Two control antennas have to sit behind a quadcopter's tail, one upright and one level, so that one of them always suits the pilot's.

From the aircraft's centre (x across, y to the rear, mm) their middles are at (±16.3, 135.5), 1.6 below the underside of the roof plate. Each is a 3 mm body, 11 long, with thin wires 50 long over all. Its 1.1 mm lead has a plug of about 2.7 x 2.2 already on it, and runs forward to a receiver on the deck at y = 85.

Deck and roof are 26 apart, held by hexagonal posts, 5 across flats, at (±10, 104), with two flats facing the sides. The roof must clamp on the posts alone. A 2.9 mm tapping screw can come up through the 3 mm deck at (0, 102). Expect knocks from branches and hands. 20,000 aircraft a year, one each.

Knocks at y = 135 try to twist the holder, so it grips both posts. Two sleeves with hexagonal pockets, 5.3 mm at the narrow end, slide over them, with a web between. One screw from below holds the foot down. Where the roof covers it, the piece ends 0.25 mm lower, so the roof clamps on metal.

Two arms reach back to blocks at y = 123 to 138. Each block has a seat open to the rear: the antenna goes in from behind and is fixed with hot-melt. The lead, plug first, passes a window of 2.9 x 2.4 mm into a groove on top of the arm, then drops through a slot toward the receiver, so that nothing has to be soldered in place. Draft would narrow a slot of 2.4 mm at the top to 2.16 at the arm's underside, 0.04 less than the plug's thin side. So the slot is 2.7 mm wide at the top, which leaves 2.46 at the underside, and the plug goes through with its thin side across.

PA6 bends before it breaks. The mould opens up and down, and one slide forms everything that faces the rear. Pockets from below keep the walls near 2 mm.

The model, in build123d:

```python
"""Tail holder. Heights from the underside of the roof plate. It is widest at the top of its arms."""

from math import cos, radians, sin, sqrt, tan
from build123d import *

SIDES = (-1, 1)
DRAFT = 1
CORE_DRAFT = 0.6
WALL = 2
BLEND = 0.8
CORE_LEAN = tan(radians(CORE_DRAFT))
DECK = 26
TAIL_POST = (10, 104)
EDGE = 0.3
POST_POCKET, POST_PROUD = 5.3, 0.25  # the pockets key the posts, and the holder ends short of the roof plate
TAIL_SCREW = (0, 102)
FOOT_D = 6.2
FOOT_PILOT = 2.3
WEDGE_WALL = 1.8
DIPOLE_X = 16.3
DIPOLE_Y = 135.5
DIPOLE_DROP = 1.6
TAIL_T, TAIL_SLEEVE_D, TAIL_WEB, TAIL_FOOT_CORE = 7, 9, 2.2, (3.4, 13)  # foot's core: diameter, depth
TAIL_ARM = [(0, 85, 0), (11.5, 85, 3), (14.5, 98, 25), (20.2, 113, 30), (20.2, 124, 0), (12.4, 124, 0), (12.4, 115, 10), (5, 108, 6), (5, 95.5, 2), (0, 95.5, 0)]
TAIL_HOLLOW = [(9.9, 86.8, 1.5), (13, 99.4, 1.2), (6.8, 99.4, 1.2), (6.8, 93.7, 3.5)]  # under the cross bar
TAIL_POCKET = [(8.2, 108.8, 1), (13.6, 108.8, 1), (13.6, 114, 1)]  # under each arm
TAIL_SLOT = (16, 108, 116)  # the lead drops through the groove's floor: x, from y, to y
TAIL_SLOT_W = 2.7  # at the top; draft leaves 2.46 at the underside for the plug's thin side of 2.2
TAIL_BLOCK_Y, TAIL_GROOVE, DIPOLE_SEAT = (123, 138), 2.4, 3.2
TAIL_WINDOW = (2.9, 2.4, 0.5)  # passes a dipole's lead with its U.FL plug: width, height, corner
LEVEL_BLOCK, UPRIGHT_BLOCK = (11, 1.2, 5), (9, 5, 7)  # width, above, below
UPRIGHT_CROWN = (6, 8, 1)


def pair(x, y):
    return [(-x, y), (x, y)]


def outline(corners):
    """A face from corners (x, y, radius)."""
    with BuildSketch(mode=Mode.PRIVATE) as sketch:
        with BuildLine():
            FilletPolyline([c[:2] for c in corners], radius=[c[2] for c in corners], close=True)
        make_face()
    face = sketch.sketch.face()
    return face if face.normal_at().Z > 0 else -face


def symmetric(half):
    """A face from the corners of its right half."""
    return outline([*(c for c in half if c[0] or c[2]), *((-x, y, r) for x, y, r in reversed(half) if x)])


def rounded(x0, x1, y0, y1, r=0):
    return outline([(x0, y0, r), (x1, y0, r), (x1, y1, r), (x0, y1, r)])


def centred(x, y, w, h, r=0):
    return rounded(x - w / 2, x + w / 2, y - h / 2, y + h / 2, r)


def disc(x, y, d):
    return Face(Wire.make_circle(d / 2, Plane((x, y, 0))))


def six_flats(x, y, flats):
    """Two flats face X."""
    return outline([(x + flats / sqrt(3) * sin(radians(60 * k)), y + flats / sqrt(3) * cos(radians(60 * k)), 0) for k in range(6)])


def drafted(face, start, end, plane=Plane.XY, draft=DRAFT, blend=0):
    """A face extruded between two offsets of a plane. It narrows by the draft toward the end, whose edges are blended."""
    solid = Solid.extrude(face, (0, 0, abs(end - start)))
    solid = solid.draft(solid.faces().sort_by(Axis.Z)[1:-1], Plane.XY, draft)
    if blend:
        solid = solid.fillet(blend, solid.faces().sort_by(Axis.Z)[-1].edges())
    return plane.location * Pos(0, 0, start) * (solid if end > start else solid.mirror(Plane.XY))


TAIL_BLOCKS = ((DIPOLE_X, LEVEL_BLOCK, 90), (-DIPOLE_X, UPRIGHT_BLOCK, 0))


def tail_seats():
    """Open to the rear: each dipole's seat, the hollow that its hot-melt fills, and the window through which its lead runs on into the groove"""
    (y0, y1), cores = TAIL_BLOCK_Y, []
    for x, (width, above, below), turn in TAIL_BLOCKS:
        hollow = centred(x, -DIPOLE_DROP, width - 2 * WEDGE_WALL, DIPOLE_SEAT, 1) if turn else rounded(x - DIPOLE_SEAT / 2, x + DIPOLE_SEAT / 2, WEDGE_WALL - below, above - WEDGE_WALL, 1)
        r, reach = DIPOLE_SEAT / 2, y1 - DIPOLE_Y
        seat = outline([(-r, -r, r - 0.1), (r, -r, r - 0.1), (r + 0.3, reach + 1, 0), (-r - 0.3, reach + 1, 0)])
        cores += [drafted(hollow, -y1, -y0 - WALL, Plane.XZ, CORE_DRAFT), drafted(centred(x, -DIPOLE_DROP, *TAIL_WINDOW), -y0 - WALL, EDGE - y0, Plane.XZ, CORE_DRAFT),
                  Location((x, DIPOLE_Y, -DIPOLE_DROP), (0, turn, 0)) * Solid.extrude(Pos(0, 0, -width) * seat, (0, 0, 2 * width))]
    return cores


def tail_hollows():
    """Open to the top: the pockets that key the posts, the core of the foot, and each lead's groove and slot."""
    top, wide = -POST_PROUD, POST_POCKET + 2 * DECK * CORE_LEAN
    x, y0, y1 = TAIL_SLOT
    hollows = [drafted(six_flats(*post, wide), top, -DECK, draft=CORE_DRAFT) for post in pair(*TAIL_POST)]
    hollows.append(drafted(disc(*TAIL_SCREW, TAIL_FOOT_CORE[0]), top, -TAIL_FOOT_CORE[1], draft=CORE_DRAFT))
    for side in SIDES:
        left, right = side * DIPOLE_X - TAIL_GROOVE / 2 - 0.3, side * DIPOLE_X + TAIL_GROOVE / 2 + 0.3
        hollows += [drafted(outline([(left, y1 - 4, 1), (right, y1 - 4, 1), (right, TAIL_BLOCK_Y[0], 0), (left, TAIL_BLOCK_Y[0], 0)]), top, WALL - TAIL_T),
                    drafted(rounded(side * x - TAIL_SLOT_W / 2, side * x + TAIL_SLOT_W / 2, y0, y1, 1), top, -TAIL_T)]
    return hollows


(y0, y1), top = TAIL_BLOCK_Y, -POST_PROUD
with BuildPart() as holder:
    add(drafted(symmetric(TAIL_ARM), top, -TAIL_T))
    add(drafted(symmetric(TAIL_HOLLOW), -TAIL_T, top - WALL, blend=BLEND), mode=Mode.SUBTRACT)
    add([drafted(outline([(side * x, y, r) for x, y, r in TAIL_POCKET]), -TAIL_T, top - WALL) for side in SIDES], mode=Mode.SUBTRACT)
    legs = [*(disc(*post, TAIL_SLEEVE_D) for post in pair(*TAIL_POST)), centred(0, TAIL_POST[1], 2 * TAIL_POST[0], TAIL_WEB), disc(*TAIL_SCREW, FOOT_D + 0.5)]
    add([drafted(face, top, -DECK, draft=CORE_DRAFT) for face in legs])  # sleeves, web and foot
    for x, (width, above, below), _ in TAIL_BLOCKS:
        add([drafted(rounded(x - width / 2, x + width / 2, y0, y1), top, end) for end in (above, -below)])
    (width, length, high), above = UPRIGHT_CROWN, UPRIGHT_BLOCK[1]
    add(drafted(centred(-DIPOLE_X, y1 - length / 2 - EDGE, width, length), above, above + high, draft=3 * DRAFT))
    add(tail_hollows(), mode=Mode.SUBTRACT)
    add(tail_seats(), mode=Mode.SUBTRACT)
    add(drafted(disc(*TAIL_SCREW, FOOT_PILOT + 0.1), -DECK, -TAIL_FOOT_CORE[1], draft=CORE_DRAFT), mode=Mode.SUBTRACT)

result = holder.part
```
